- Job: the upper of a toy robot's left boot. It holds a separate sole inside its rim, hides a free ankle hinge and looks like a heavy space boot.
- Datum: the floor under the ankle; x outward, y back, z up.
- Leg: a strut 4 mm thick (y = 2.8 to 6.8) and 10 wide, with 3.92 mm trunnions along y at z = 25, 8.8 mm over their ends. It leans inward by about 22 to 43 degrees as it dances. It must stop soon after, and must go in at assembly.
- Sole: closes the boot from below, inside the wall and flush with the rim at z = 0. Its posts carry the trunnions' lower halves at y = 1.55 and 8.05. It seats at z = 4.5 round (±18, -10), where 2.6 mm thread-forming screws come up. At the toe it has an upright tab about 23.6 mm wide and 6.8 high.
- Load: 25 N up or down at the toe, about 49 mm in front of the strut.
- Smooth indoor floors; 100,000 a year.

The toe load is the hard case: 25 x 48.6 = 1,215 N mm. The two trunnion seats are 6.5 mm apart, so the moment puts about 187 N on each. With half of the 25 N itself, the front one takes about 199 N and the rear one 174 N. Two ribs, 1.7 mm thick, hold the trunnions' upper halves. Four 1 mm webs tie them to the instep and heel, so the force doesn't bend the ribs alone.

ABS is tough enough for this 1.6 mm shell and takes the colour without paint. The boot is injection moulded between two halves that part on its widest line. One slide forms the inside through the open bottom, and another forms the dished cuff.

The strut passes a slot 4.6 mm wide and 18.1 long, whose ends stop the lean. A cross notch, 4.6 by 9.4 mm, lets the trunnions in from above; they then move across and up into their seats. Two 5 mm bosses take the sole's screws. Straps, wings and piping are raised on the skin and give the heavy look. A solid round button on the instep would be almost 6 mm thick on a 1.6 mm shell, so it would sink and slow every shot. The bottom slide therefore cores the button from inside, to a wall of 1.5 to 2 mm.

The model, in CadQuery:

```python
"""Left boot."""

import math
import cadquery as cq

DRAFT = 1.0
SLIGHT = 0.7
ROOT_R = 0.5
SHELL_PILOT = 2.05
SHELL_BOSS = 5.0
LEG_Y = (2.8, 6.8)
ANKLE_PIN, ANKLE_PIN_L, ANKLE_H = 4, 8.8, 25  # trunnions moulded on the strut
ANKLE_ENTRY_X = -5.6  # where they pass through the cuff
ANKLE_WEB, ANKLE_WEB_X = (1, 24), 2.4  # a web on each side of the trunnion ties each of the boot's ribs to the instep or the heel
BOOT = [(0, -30.8, 30.8, -43.8, 30, 2.7), (6, -30.4, 30.4, -43.1, 29.6, 2.7), (12, -29.2, 29.2, -40.8, 28.3, 2.6), (17, -27, 26.8, -35.5, 25.5, 2.5), (21, -24.5, 23.9, -28.7, 23, 2.4),
        (25, -21.6, 20, -22.7, 20.6, 2.4), (29, -19.6, 16.3, -19.5, 18.8, 2.4), (35, -18.8, 13.8, -18, 17.8, 2.4), (52, -18, 11, -17, 17, 2.4)]
BOOT_WALL = 1.6
BOOT_SEAM_Y, BOOT_SEAM_SLOPE = -12, 0.24  # the widest line
CUFF_AT, CUFF_SIZE, CUFF_H, CUFF_DISH = (-3.8, -0.4, 40.8), (18.2, 19.9), 7.5, 2.2
CUFF_SLANT, CUFF_DIP = 23, 6  # down toward the other boot, and toward the toe
BOOT_SLOT = (-17.4, 0.7)  # its ends stop the ankle
BOOT_STRAP = [(-8.2, 14), (6.5, 14), (6.2, 39), (-7.8, 33.5)]
BOOT_WING = [(-3, 21.5), (1.2, 21.5), (1.2, 25), (4.2, 26.3), (4.7, 29.7), (2.3, 28.2), (0.7, 28.9), (3, 31.3), (3.1, 34.6), (0, 31.7), (-3.7, 29.8)]
BOOT_BUTTON, BOOT_BUTTON_R = (-0.8, -29.3, 20.3), 4.7
BOOT_PIPING = [(28.2, 6), (26, 12), (21.5, 17.5), (15, 21.5), (7, 23.5)]
BOOT_PIPING_END = [(-27.5, 3), (-27.6, 11.5), (-32, 16), (-40, 16), (-40, 3)]  # (y, z): on the steep sides it ends blunt
BOOT_HOLLOW = [(26.8, 14.5), (33, 14.5), (33, 24), (18, 24)]
BOOT_CROSS = (8, 40.5)
BOOT_CREASES = [[(10.2, 25), (10.8, 32)], [(-27.6, 11.5), (-24.6, 10)], [(-28.4, 7), (-25.2, 8.6)]]
TOE_TAB = (24, 7)
SOLE_SCREWS = [(18, -10), (-18, -10)]
SOLE_SEAT = 4.5


def slope(degrees):
    return math.tan(math.radians(degrees))


def flipped(points):
    return [(-x, y) for x, y in reversed(points)]


def both(half):
    """A whole outline from its right half."""
    return [*half, *(p for p in flipped(half) if p[0])]


def shifted(points, dx, dy):
    return [(x + dx, y + dy) for x, y in points]


def oblong(width, height, x=0, y=0):
    return shifted(both([(width / 2, -height / 2), (width / 2, height / 2)]), x, y)


def grown(points, by):
    """The outline with each side moved outward."""
    corners = [cq.Vector(p) for p in points]
    way = math.copysign(1, sum(a.cross(b).z for a, b in zip(corners, corners[1:] + corners[:1])))
    out = []
    for before, here, after in zip(corners[-1:] + corners, corners, corners[1:] + corners[:1]):
        m, n = (side.normalized().cross(cq.Vector(0, 0, way)) for side in (here - before, after - here))
        moved = here + (m + n) * (by / (1 + m.dot(n)))
        out.append((moved.x, moved.y))
    return out


def band(line, width):
    """The outline of a narrow band along a line that runs mostly across."""
    return [*shifted(line, 0, -width / 2), *shifted(line[::-1], 0, width / 2)]


def stroke(a, b, width):
    """The outline of a narrow straight line between two points."""
    a, b = cq.Vector(a), cq.Vector(b)
    side = (b - a).normalized().cross(cq.Vector(0, 0, width / 2))
    return [(p.x, p.y) for p in (a + side, b + side, b - side, a - side)]


def rounded(points, radius=0):
    """A closed wire; each corner takes the radius, or as much of it as its sides allow."""
    corners = [cq.Vector(p) for p in points]
    if not radius:
        return cq.Wire.makePolygon(corners, close=True)
    arcs = []
    for before, here, after in zip(corners[-1:] + corners, corners, corners[1:] + corners[:1]):
        a, b = before - here, after - here
        half = a.getAngle(b) / 2
        leg = min(radius / math.tan(half), 0.46 * a.Length, 0.46 * b.Length)
        middle = (a.normalized() + b.normalized()).normalized() * (leg * (1 - math.sin(half)) / math.cos(half))
        arcs.append((here + a.normalized() * leg, here + middle, here + b.normalized() * leg))
    return cq.Wire.assembleEdges([edge for arc, following in zip(arcs, arcs[1:] + arcs[:1])
                                  for edge in (cq.Edge.makeThreePointArc(*arc), cq.Edge.makeLine(arc[2], following[0]))])


def prism(points, start, end, radius=0, draft=DRAFT, plane=cq.Plane.XY()):
    """The outline, true to size at start and narrowing by the draft toward end, both along the plane's normal."""
    inset = abs(end - start) * slope(draft)
    bottom, top = (cq.Location(plane) * cq.Location((0, 0, h)) for h in (start, end))
    first = rounded(points, radius).moved(bottom)
    if not draft:
        return cq.Solid.extrudeLinear(first, [], plane.zDir * (end - start))
    return cq.Solid.makeLoft([first, rounded(grown(points, -inset), radius).moved(top)], True)


def along_y(points, start, end, radius=0, draft=DRAFT):
    """A prism of an (x, z) outline, from one y to another."""
    return prism(points, -start, -end, radius, draft, cq.Plane.XZ())


def rod(start, end, d, draft=0.0):
    """A round body of diameter d at start that widens by the draft toward end."""
    start = cq.Vector(start)
    way = cq.Vector(end) - start
    if draft:
        return cq.Solid.makeCone(d / 2, d / 2 + way.Length * slope(draft), way.Length, start, way)
    return cq.Solid.makeCylinder(d / 2, way.Length, start, way)


def post(at, start, end, d, draft=SLIGHT):
    """A rod along y at (x, z)."""
    return rod((at[0], start, at[1]), (at[0], end, at[1]), d, draft)


def pillar(at, start, end, d, draft=SLIGHT):
    """A rod along z at (x, y)."""
    return rod((*at, start), (*at, end), d, draft)


def pilot_z(at, start, depth, d):
    """A tapered hole for a thread-forming screw, of diameter d where the thread grips."""
    return pillar(at, start, start + depth, d + 0.07, -SLIGHT)


def above(skin, *outlines):
    """What the outlines hold outside a skin: cut from a piece, it leaves a recess with that skin as its floor."""
    return cq.Workplane().newObject(outlines).combine().cut(skin)


def within(skin, *outlines):
    """What the outlines hold inside a skin: added to a piece, it is a relief with that skin as its top."""
    return cq.Workplane().newObject(outlines).combine().intersect(skin)


def even(rows, step, sizes=3):
    """Rows at even steps, on curves that pass through the given ones and never overshoot them."""
    spans = [math.dist(a[:sizes], b[:sizes]) for a, b in zip(rows, rows[1:])]
    rates = [[(v - u) / h for u, v in zip(a, b)] for a, b, h in zip(rows, rows[1:], spans)]
    slopes = [rates[0], *([2 * p * q / (p + q) if p * q > 0 else 0 for p, q in zip(a, b)] for a, b in zip(rates, rates[1:])), rates[-1]]
    out, count = [], round(sum(spans) / step)
    for i in range(count + 1):
        s, k = i * sum(spans) / count, 0
        while k < len(spans) - 1 and s > spans[k]:
            s, k = s - spans[k], k + 1
        t, h = s / spans[k], spans[k]
        out.append([(1 + 2 * t) * (1 - t) ** 2 * a + t * (1 - t) ** 2 * h * p + t * t * (3 - 2 * t) * b + t * t * (t - 1) * h * q
                    for a, b, p, q in zip(rows[k], rows[k + 1], slopes[k], slopes[k + 1])])
    return out


def arch(middle, across, out, fullness, lean=0.0, steps=10):
    """Half a superellipse from middle + across over middle + out to middle - across; both ends lean in by the slope lean, for draft."""
    middle, across, out = cq.Vector(middle), cq.Vector(across), cq.Vector(out)
    tuck, points = min(lean * out.Length / across.Length, 0.3), []
    for k in range(steps + 1):
        c, s = math.cos(math.pi * k / steps), math.sin(math.pi * k / steps) * (k < steps)
        r = (abs(c) ** fullness + s ** fullness) ** (-1 / fullness)
        points.append(middle + across * (r * c * (1 - tuck * r * s)) + out * (r * s))
    ways = [(out - across * tuck) * (math.pi / steps), (out + across * tuck) * (-math.pi / steps)]
    return cq.Edge.makeSpline(points, tangents=ways, parameters=list(range(steps + 1)), scale=False)


def boot_section(row, grow=0.0):
    z, inner, outer, toe, heel, fullness = row
    middle = ((inner + outer) / 2, BOOT_SEAM_Y + z * BOOT_SEAM_SLOPE, z)
    return cq.Wire.assembleEdges([arch(middle, ((outer - inner) / 2 + grow, 0, 0), (0, end - middle[1], 0), fullness, slope(1.5), 8)
                                  for end in (toe - grow, heel + grow)])


def last(grow=0.0):
    """The left boot's skin, grown or shrunk square to its instep. All but the true skin reach below the sole."""
    rows, wires = even([(z, toe, inner, outer, heel, n) for z, inner, outer, toe, heel, n in BOOT], 2.2), []
    for k, (z, toe, inner, outer, heel, fullness) in enumerate(rows):
        before, after = rows[max(k - 1, 0)], rows[min(k + 1, len(rows) - 1)]
        rise = math.atan2(after[1] - before[1], after[0] - before[0])
        lift = grow * math.sin(rise) * 0.7 if k else -abs(grow)
        wires.append(boot_section((z + lift, inner, outer, toe, heel, fullness), grow * (1 - 0.3 * math.sin(rise))))
    return cq.Solid.makeLoft(wires)


def cuff_plane(drop):
    x, y, z = CUFF_AT
    return cq.Plane((x, y, z - drop), (1, 0, slope(CUFF_SLANT)), (-slope(CUFF_SLANT), -slope(CUFF_DIP), 1))


def cuff_loft(steps):
    """A loft through slanted ovals, each so far under the cuff's top and so far inside its outline."""
    a, b = CUFF_SIZE
    wires = []
    for drop, inset in steps:
        oval = cq.Wire.assembleEdges([arch((0, 0, 0), (a - inset, 0, 0), (0, way * (b - inset), 0), 2.5, slope(1.5), 8) for way in (1, -1)])
        wires.append(oval.moved(cq.Location(cuff_plane(drop))))
    return cq.Solid.makeLoft(wires, True)


def over_cuff(drop):
    return prism(oblong(90, 90), 0, 40, draft=0, plane=cuff_plane(drop))


def boot_room():
    return cq.Workplane(obj=last(-BOOT_WALL)).cut(over_cuff(CUFF_DISH + 2))


def cuff_dish():
    return cuff_loft([(-1, 2.2), (1.2, 4.2), (CUFF_DISH, 9)])


def ankle_ribs():
    """Where the two ribs stand that hold the trunnions, before and behind the strut."""
    return [LEG_Y[0] - 1.25, LEG_Y[1] + 1.25]


def ankle_pin_room():
    middle = sum(LEG_Y) / 2
    return post((0, ANKLE_H), middle - ANKLE_PIN_L / 2 - 0.3, middle + ANKLE_PIN_L / 2 + 0.3, ANKLE_PIN + 0.15, 0)


def toe_tab():
    wide, high = TOE_TAB
    return along_y(both([(wide / 2 + 0.3, -high), (wide / 2 - 0.1, high)]), -30, -50, 2.5, 0)


def boot_slot():
    """The strut's slot, with the notch that its trunnions go in by."""
    middle = sum(LEG_Y) / 2
    outlines = oblong(BOOT_SLOT[1] - BOOT_SLOT[0], LEG_Y[1] - LEG_Y[0] + 0.6, sum(BOOT_SLOT) / 2, middle), oblong(ANKLE_PIN + 0.6, ANKLE_PIN_L + 0.6, ANKLE_ENTRY_X, middle)
    slot, notch = (prism(points, 31.5, 60, draft=-SLIGHT) for points in outlines)
    return cq.Workplane(obj=slot).union(notch)


def button_core():
    """The hollow in the round button. It narrows upward, as the bottom slide forms it, and opens into the boot below and behind."""
    (x, y, z), r, down, back = BOOT_BUTTON, BOOT_BUTTON_R - BOOT_WALL, 5, 8
    steps = [(-down, r + down * slope(SLIGHT)), *((r * math.sin(math.radians(turn)), r * math.cos(math.radians(turn))) for turn in (0, 35, 70))]
    return cq.Solid.makeLoft([rounded(oblong(2 * half, half + back, x, y + (back - half) / 2), half).moved(cq.Location((0, 0, z + rise)))
                              for rise, half in steps], True)


def at_web_root(edge):
    """Whether an edge of the room is where a web meets the boot's skin or the underside of the cuff."""
    box = edge.BoundingBox()
    return abs(abs(edge.Center().x) - ANKLE_WEB_X) < 0.9 and (box.ymax < -12 or box.ymin > 12 or box.zmin > 33)


def make_room():
    """The hollow of the boot, around its webs, ribs and screw bosses."""
    room = boot_room()
    for y, way in zip(ankle_ribs(), (-1, 1)):
        for x in (ANKLE_WEB_X, -ANKLE_WEB_X):
            room = room.cut(prism(oblong(*ANKLE_WEB, x, y + way * ANKLE_WEB[1] / 2), ANKLE_H + 0.1, 45, 0, -SLIGHT))
    room = room.edges().filter(at_web_root).fillet(ROOT_R)
    for y in ankle_ribs():
        room = room.cut(prism(oblong(6.6, 1.7, 0.4, y), ANKLE_H + 0.1, 45, 0, -SLIGHT))
    for at in SOLE_SCREWS:
        room = room.cut(pillar(at, SOLE_SEAT, 40, SHELL_BOSS))
    return room


def make_left_boot():
    x, z = BOOT_CROSS
    cross = shifted(both([(0, -1), (1.4, -2.3), (2.4, -1.3), (1.1, 0), (2.4, 1.3), (1.4, 2.3), (0, 1)]), x, z)
    piping = [along_y(band(line, 2.2), -18, -36, draft=SLIGHT) for line in (BOOT_PIPING[::-1], flipped(shifted(BOOT_PIPING[::-1], 0.3, 0)))]
    toe_cap = along_y(band([(-24, 8.5), (-15, 11), (0, 12.2), (15, 11), (24, 8.5)], 0.7), -27, -50, draft=-SLIGHT)
    hollows = [along_y(points, -10.5, -30, 1, -SLIGHT) for points in (BOOT_HOLLOW, flipped(shifted(BOOT_HOLLOW, 0.5, 0)))]
    creases = [along_y(stroke(*ends, 0.9), -9 if ends[0][0] > 0 else -15, -45, draft=-SLIGHT) for ends in BOOT_CREASES]
    button = cq.Vector(BOOT_BUTTON)
    boot = (
        cq.Workplane(obj=last())
        .cut(over_cuff(CUFF_H / 2))
        .cut(above(last(-0.6), *hollows))
        .cut(above(last(-0.3), toe_cap, *creases))
        .union(within(last(0.5), *piping).cut(prism(BOOT_PIPING_END, -40, 40, draft=0, plane=cq.Plane.YZ())))
        .union(within(last(1.5), along_y(BOOT_STRAP, -12, -45, 7, SLIGHT)))
        .union(within(last(2.5), along_y(BOOT_WING, -14, -33, 0.4, SLIGHT)))
        .union(cq.Solid.makeSphere(BOOT_BUTTON_R, button, cq.Vector(0, -1, 0), 3, 90, 360))
        .union(rod(button - cq.Vector(0, 0.5, 0), button + cq.Vector(0, 7, 0), 2 * BOOT_BUTTON_R + 0.2, DRAFT))
        .union(cuff_loft([(CUFF_H, 1.6), (CUFF_H - 1, 0.1), (1.2, 0), (0, 1.1)]))
        .union(within(cuff_loft([(CUFF_H, -0.6), (0, -0.6)]), along_y(cross, -5, -25, draft=0)))
        .cut(make_room())
        .cut(cuff_dish())
        .cut(button_core())
        .cut(boot_slot())
        .cut(ankle_pin_room())
        .cut(toe_tab())
    )
    for at in SOLE_SCREWS:
        boot = boot.cut(pilot_z(at, SOLE_SEAT, 12, SHELL_PILOT))
    return boot


result = make_left_boot()
```
